Two ball bearings sit on a 17 mm aluminium axle journal, and one end screw clamps their inner rings, with everything else on the axle, at about 5 kN. Something has to pass that force from one inner ring to the other.

The facing ends of the rings are 18 mm apart, and each ring is 21.2 mm across. Around this space, and standing still, is a sleeve with a 27 mm bore that keeps the outer rings apart by the same 18 mm. The axle turns at up to 190 rpm. The space is sealed and dry, and temperatures run from -10 to 40 °C. Four are needed for each robot, 400 a year.

This is a plain ring in compression, and its length matters most: 18 mm, equal to the gap between the outer rings, so that clamping does not load the balls sideways.

I turn it from 6061. It expands like the aluminium axle it sits on, so the clamping force hardly changes with temperature. The outside is 20 mm, inside the edge of the 21.2 mm rings, so it touches only what turns; 3.5 mm remains to the fixed sleeve. The bore is 17.1 mm and slides over the journal.

All edges have 0.3 mm chamfers, so no burr holds a ring off square. They leave an end face from 17.7 to 19.4 mm across, 49.5 mm². At 5 kN that is 101 MPa, well below the alloy's yield of about 275 MPa. In a dry space it needs no coating.

The part in FreeCAD (millimetres):

```python
"""Inner spacer."""

import FreeCAD as App
import Part
from FreeCAD import Vector

JOURNAL_D = 17
BEARING_W = 7
BEARING_SPAN = 25
SHOULDER_D = 20


def ring(outer, bore, length, edge=0.0):
    piece = Part.makeCylinder(outer / 2, length)
    piece = piece.cut(Part.makeCylinder(bore / 2, length + 2, Vector(0, 0, -1)))
    if edge:
        rims = [e for e in piece.Edges if isinstance(e.Curve, Part.Circle)]
        piece = piece.makeChamfer(edge, rims)
    return piece


INNER_SPACER = (SHOULDER_D, JOURNAL_D + 0.1, BEARING_SPAN - BEARING_W)

result = ring(*INNER_SPACER, 0.3)
Part.show(result)
```
